- Carries a robot's wrist body on the output of the reducer that tilts it, and closes the body's open side.
- Datum: the reducer's output face and axis.
- Output: 26 mm pilot, 2 mm high; eight M4 threads, 9 mm deep, on a 42 mm circle; one 3 mm locating hole between two of them.
- The body's rebate is 8 mm deep and 84 mm wide, from 32 mm behind the axis to 37 mm ahead. Its opening is 62 mm wide.
- Body threads: M4, 10 mm deep, 35.5 mm either side, at 25 mm behind and 30 mm ahead. Two 4 mm dowels stand 5 mm proud, one 35.5 mm to each side: the first, round, level with the axis; the second, a diamond pin relieved along the line between them, 8 mm ahead.
- The reducer, 76 mm across, is joined first; the body follows.
- A motor lies behind the plate, so nothing may stand out inside.
- Peak torque 54 N m. Oily mist. 100 a year.

Because the reducer is joined first, its screws can go in from the inner face, which the body then hides. That settles the plate: 8 mm of 6061-T6, flush with the rebate, milled with the reducer's side first.

The eight M4 heads are sunk 4 mm, so they end level with the inner face and leave 4 mm clamped. In grade 12.9, at 5 kN each and a friction of 0.15, they hold 6 kN; the peak asks 54 / 0.021 = 2.6 kN.

A 26 mm pilot, 2.5 mm deep, centres the plate. The 3 mm locating hole is reamed 0.02 mm under size, so its pin is pressed in on the bench. The pin's free half is a diamond ground to g6, so it only slides into the reducer's H7 hole.

The four body screws go in from outside, beyond the reducer's 76 mm, so their heads may stand proud. The dowel holes are blind slip fits. The plate is 68.8 mm long, 0.2 mm short of the rebate. The body's opening is as long as the rebate, so this gap leads straight inside: the plate is bedded in liquid gasket, which fills the gap and keeps the oily mist out. The two outer edges along its length are bevelled by 3 mm.

The part in build123d (millimetres):

```python
"""Wrist side plate."""

import math
from typing import NamedTuple
from build123d import *

PITCH = {2.5: 0.45, 3: 0.5, 4: 0.7, 5: 0.8, 6: 1, 8: 1.25, 10: 1.5, 12: 1.75, 16: 2}
TAP_DRILL = {2.5: 2.05, 3: 2.5, 4: 3.3, 5: 4.2, 6: 5, 8: 6.8, 10: 8.5, 12: 10.2, 16: 14}
CLEARANCE = {2.5: 2.9, 3: 3.4, 4: 4.5, 5: 5.5, 6: 6.6, 8: 9, 10: 11, 12: 13.5, 16: 17.5}
HEAD_SEAT = {3: 6, 4: 8, 5: 9.5, 6: 11, 8: 14}  # counterbores for ISO 4762
LEAD = 0.5
TIGHT = -0.02
SLIP = 0.02


class Reducer(NamedTuple):
    """Closed reducer; here its output face lies on z = 0 and faces up, against the plate's outer face."""
    name: str
    grams: float
    d: float
    length: float
    proud: float  # output face above the case
    spigot: tuple  # rear pilot: diameter, height
    bolts: tuple  # case screws: radius, count, thread, counterbore depth (0: tapped from the rear)
    output: tuple  # output flange: diameter, thickness
    boss: tuple  # output pilot: diameter, height
    threads: tuple  # output screws, each pattern: radius, angles, thread, depth
    dowel: tuple  # radius, angle, diameter, depth on either side
    bore: tuple  # input: diameter, key width
    ratio: int
    teeth_r: float = 0  # pitch radius of a strain wave gear
    ports: tuple = ()  # angles of the grease inlet and outlet


EVEN_8 = tuple(range(0, 360, 45))
WAVE_76 = Reducer("Reducer 76", 650, 76, 27, 3, (48, 3), (34.5, 6, 3, 0), (54, 11), (26, 2), ((21, EVEN_8, 4, 9),), (21, 22.5, 3, 4), (8, 2), 100, 21.5)
WRIST_H = 84
WRIST_REAR = -32
WRIST_EDGE = 3
WRIST_WALL = 37
SIDE_PLATE_T = 8
SIDE_BOLTS = [(y, z) for y in (-35.5, 35.5) for z in (-25, 30)]
SIDE_DOWELS = [(-35.5, 0), (35.5, 8)]


def polar(r, angle):
    return r * math.cos(math.radians(angle)), r * math.sin(math.radians(angle))


def ring(r, angles):
    return [polar(r, a) for a in angles]


def outline(points):
    """A polygon; a third number rounds that corner."""
    flat = [p[:2] for p in points]
    anticlockwise = sum(a[0] * b[1] - a[1] * b[0] for a, b in zip(flat, flat[1:] + flat[:1])) > 0
    with BuildSketch(mode=Mode.PRIVATE) as sketch:
        Polygon(*(flat if anticlockwise else flat[::-1]), align=None)
        for x, y, radius in (p for p in points if len(p) > 2 and p[2]):
            fillet(sketch.vertices().sort_by_distance((x, y, 0))[0], radius)
    return sketch.sketch


def slab(sketch, low, high, plane=Plane.XY, mode=Mode.ADD):
    """Extrudes a sketch along the plane's normal from low to high."""
    extrude(plane.offset(low) * sketch, high - low, dir=plane.z_dir, mode=mode)


def turned(points, mode=Mode.ADD, plane=Plane.XY):
    """Revolves an outline of (radius, z) about the plane's normal."""
    revolve(plane * (Plane.XZ * outline(points)), Axis(plane.origin, plane.z_dir), mode=mode)


def top(z):
    return Plane.XY.offset(z)


def under(z):
    """A face that looks down; its y runs the other way."""
    return Plane((0, 0, z), (1, 0, 0), (0, 0, -1))


def flipped(points):
    return [(x, -y) for x, y in points]


class Holes(NamedTuple):
    """A pattern of holes that go in from a face. kind: tapped, drilled, reamed or bored."""
    name: str
    face: Plane
    at: list
    kind: str
    d: float
    depth: float
    through: bool = False
    seat: tuple = ()  # counterbore (diameter, depth) or countersink (diameter,)
    fine: float = 0  # pitch of a fine thread

    @property
    def pitch(self):
        return self.fine or PITCH[self.d]

    @property
    def core(self):
        return self.d - self.fine if self.fine else TAP_DRILL[self.d]

    def places(self, lift=0):
        """One place for each hole, on its screw's seat, z pointing out."""
        sunk = self.seat[1] if len(self.seat) == 2 else 0
        return [Location(self.face) * Pos(x, y, lift - sunk) for x, y in self.at]


def clear(name, face, at, m, depth, sunk=0):
    return Holes(name, face, at, "drilled", CLEARANCE[m], depth, True, (HEAD_SEAT[m], sunk) if sunk else ())


def reamed(name, face, at, d, depth, through=False):
    return Holes(name, face, at, "reamed", d, depth, through)


def tight(name, face, at, d, depth, through=False):
    return reamed(name, face, at, d + TIGHT, depth, through)


def slip(name, face, at, d, depth, through=False):
    return reamed(name, face, at, d + SLIP, depth, through)


def bored(name, face, d, depth, through=False):
    """An H7 seat on the face's origin, with its lead-in."""
    return Holes(name, face, [(0, 0)], "bored", d, depth, through, (d + 2 * LEAD,))


def drill(*patterns):
    """Cuts patterns of holes into the part that is being built."""
    for holes in patterns:
        r, mouth = holes.d / 2, []
        if len(holes.seat) == 2:
            mouth = [(holes.seat[0] / 2, 0), (holes.seat[0] / 2, -holes.seat[1]), (r, -holes.seat[1])]
        elif holes.seat:
            mouth = [(holes.seat[0] / 2, 0), (r, r - holes.seat[0] / 2)]
        floor = [(0, -holes.depth)]
        if holes.kind == "tapped" and not holes.through:  # the tap drill goes three pitches further
            core, end = holes.core / 2, holes.depth + 3 * holes.pitch
            floor = [(core, -holes.depth), (core, -end), (0, -end)]
        elif holes.kind == "reamed" and not holes.through:  # and the reamer's drill half a millimetre
            floor = [(r - 0.1, -holes.depth), (r - 0.1, -holes.depth - 0.5), (0, -holes.depth - 0.5)]
        with BuildPart(mode=Mode.PRIVATE) as cutter:
            turned([(0, 0), *(mouth or [(r, 0)]), (r, -holes.depth), *floor])
        with Locations(*[Location(holes.face) * Pos(x, y) for x, y in holes.at]):
            add(cutter.part, mode=Mode.SUBTRACT)


def output_bolts(unit, pattern=0):
    return ring(*unit.threads[pattern][:2])


def output_dowel(unit):
    return [polar(*unit.dowel[:2])]


def output_seat(name, face, unit):
    """Pilot recess and dowel hole for a reducer's output, in a face that looks down."""
    return [bored(f"{name} pilot", face, unit.boss[0], unit.boss[1] + 0.5),
            tight(f"{name} dowel", face, flipped(output_dowel(unit)), unit.dowel[2], unit.dowel[3] + 0.5)]


SIDE_PLATE_HOLES = [clear("Output screws", top(SIDE_PLATE_T), output_bolts(WAVE_76), 4, SIDE_PLATE_T, 4),
                    slip("Body dowels", top(SIDE_PLATE_T), [(z, y) for y, z in SIDE_DOWELS], 4, 5.5),
                    clear("Body screws", under(0), [(z, -y) for y, z in SIDE_BOLTS], 4, SIDE_PLATE_T),
                    *output_seat("Output", under(0), WAVE_76)]

b, c = WRIST_H / 2, WRIST_EDGE
with BuildPart() as plate:
    slab(outline([(c - b, 0), (b - c, 0), (b, c), (b, SIDE_PLATE_T), (-b, SIDE_PLATE_T), (-b, c)]), WRIST_REAR, WRIST_WALL - 0.2, Plane.YZ)
    drill(*SIDE_PLATE_HOLES)

result = plate.part
```
